The left hand of a robot hinges at the tip of the forearm and is swung by a link beside it. This part joins hand, hinge and link; ten are needed a year.

From the wrist axis, which runs along y, with z up the arm:
- forearm: two ears, inner faces at y ±16.1, with 8 mm shoulder screws, M6 thread, on the axis
- link: its eye turns on another such screw at x -21, z -8, seating at y -40; the eye's middle is at y -43
- hand: its rim, 56 mm across, meets the part at z -34, centred on x -10; below lies a bore 46.3 mm across and 10.5 deep, with an M3 screw at y+ and y-, 5 mm below the rim

The wrist swings ±45 degrees. The link pushes and pulls with up to 1.3 kN, and the hand carries 2 kg.

The link runs 27 mm outside the hinge block, so its force bends whatever reaches out to it. That sets the material. A 13 mm boss sees 1,300 N x 27 mm at its root, or 35,100 / 216 = 163 MPa. In 7075-T6, which yields at about 503, that leaves a factor of three against a single pull. But the force reverses, and reversed without end the alloy bears only about 160 MPa. A sharp corner where the boss meets the block can double the stress there, and the boss may then crack in use. So it has a 2 mm fillet round its root. The horn that it stands on is rounded to 18 mm across, for one as narrow as the boss would leave the fillet no face to run out on. At the end of the swing the fillet just clears the ear. With it the stress at the root is about 1.55 times the plain sum: 117 MPa at the wrist motor's steady torque, 13 N m of its peak 28, which it bears without end, and 253 at the peak, which it bears about a hundred thousand times. I mill the part from one block: the cuff from its end, the horn and boss from the side.

The hinge block is 32 mm wide, 0.1 clear of each ear, and is tapped M6 from both sides. There is no through pin: the two hinge screws and the link's screw free the hand.

A flange 54 mm across and 9 thick seats the hand, and a 46 mm cuff, 10 long, centres it and takes the two M3 screws. Cuff and flange are bored out to 32 mm from below to save weight, leaving 3 mm under the hinge block.

The model, in CadQuery:

```python
"""Hand mount left."""

import cadquery as cq
from math import atan2, cos, degrees, radians, sin, tan

PITCH = {2: 0.4, 2.5: 0.45, 3: 0.5, 4: 0.7, 5: 0.8, 6: 1, 8: 1.25}  # ISO 261
CAP_HEAD = {2: 3.8, 2.5: 4.5, 3: 5.5, 4: 7, 5: 8.5, 6: 10}  # ISO 4762
ARM_NOSE = 5.5  # the wrist actuator's output face stands this far over its mounting face
FOREARM_Y = 28
WRIST = (10, -232)
WRIST_Y = 16
WRIST_HORN = (-21, -8)
PIVOT_M = 6
PIVOT_THREAD = 6.5
LINK_Y = -(FOREARM_Y + ARM_NOSE + PIVOT_THREAD)
HAND_FLANGE, HAND_Z, CUFF = (54, 9), -34, (46, 10)


def polar(r, angle, centre=(0, 0)):
    return centre[0] + r * cos(radians(angle)), centre[1] + r * sin(radians(angle))


def tapped(m, depth):
    """A blind thread, with the core hole two pitches deeper and the drill's point."""
    core, end = m - PITCH[m], depth + 2 * PITCH[m]
    return (
        cq.Workplane("XY")
        .polyline([
            (0, 0), (m / 2, 0), (m / 2, depth), (core / 2, depth),
            (core / 2, end), (0, end + core / 2 * tan(radians(20))),
        ])
        .close()
        .revolve(360, (0, 0), (0, 1))
    )


HAND_CENTRE = (-WRIST[0], 0)


def make_hand_mount():
    """Origin on the wrist axis; its horn takes the link."""
    d, t = HAND_FLANGE
    top = HAND_Z + t
    horn_x, horn_z = WRIST_HORN
    slope = degrees(atan2(-horn_x, horn_z))  # where the straight back touches both rounds

    # the horn is wider than its boss, to give the fillet a face
    part = (
        cq.Workplane("XZ")
        .moveTo(9, top)
        .lineTo(9, 0)
        .threePointArc(polar(9, slope / 2), polar(9, slope))
        .lineTo(*polar(9, slope, WRIST_HORN))
        .threePointArc(polar(9, (slope + 180) / 2, WRIST_HORN), (horn_x - 9, horn_z))
        .lineTo(horn_x - 9, top)
        .close()
        .extrude(WRIST_Y, both=True)
    )
    boss = (
        cq.Workplane("XZ", origin=(horn_x, -WRIST_Y, horn_z))
        .circle(13 / 2)
        .extrude(-WRIST_Y - LINK_Y)
    )
    part = (
        part.union(boss)
        .edges(cq.selectors.NearestToPointSelector((horn_x, -WRIST_Y, horn_z)))
        .fillet(2)  # round the boss's root, where the link's force bends it
    )

    flange = cq.Workplane("XY", origin=(*HAND_CENTRE, HAND_Z)).circle(d / 2).extrude(t)
    cuff = cq.Workplane("XY", origin=(*HAND_CENTRE, HAND_Z)).circle(CUFF[0] / 2).extrude(-CUFF[1])
    part = part.union(flange).union(cuff)

    bore = (
        cq.Workplane("XY", origin=(*HAND_CENTRE, HAND_Z - CUFF[1]))
        .circle(32 / 2)
        .extrude(CUFF[1] + t - 3)
    )
    window = cq.Workplane("XZ", origin=(0, 0, -17)).circle(8 / 2).extrude(WRIST_Y, both=True)
    part = part.cut(bore).cut(window)

    thread = tapped(PIVOT_M, 8)
    part = (
        part.cut(thread.translate((0, -WRIST_Y, 0)))
        .cut(thread.rotate((0, 0, 0), (0, 0, 1), 180).translate((0, WRIST_Y, 0)))
        .cut(thread.translate((horn_x, LINK_Y, horn_z)))
    )

    cuff_screws = (
        cq.Workplane("XZ", origin=(*HAND_CENTRE, HAND_Z - 5))
        .circle(3 / 2)
        .extrude(d / 2 + 1, both=True)
    )
    part = part.cut(cuff_screws)

    # a spare M3 hole in the flange's edge, which a screw closes
    return (
        part.copyWorkplane(cq.Workplane("XZ", origin=(HAND_CENTRE[0], -d / 2, HAND_Z + t / 2)))
        .cboreHole(3, CAP_HEAD[3] + 1 if CAP_HEAD[3] > 6 else CAP_HEAD[3] + 1, 2, depth=12)
    )


result = make_hand_mount()
```
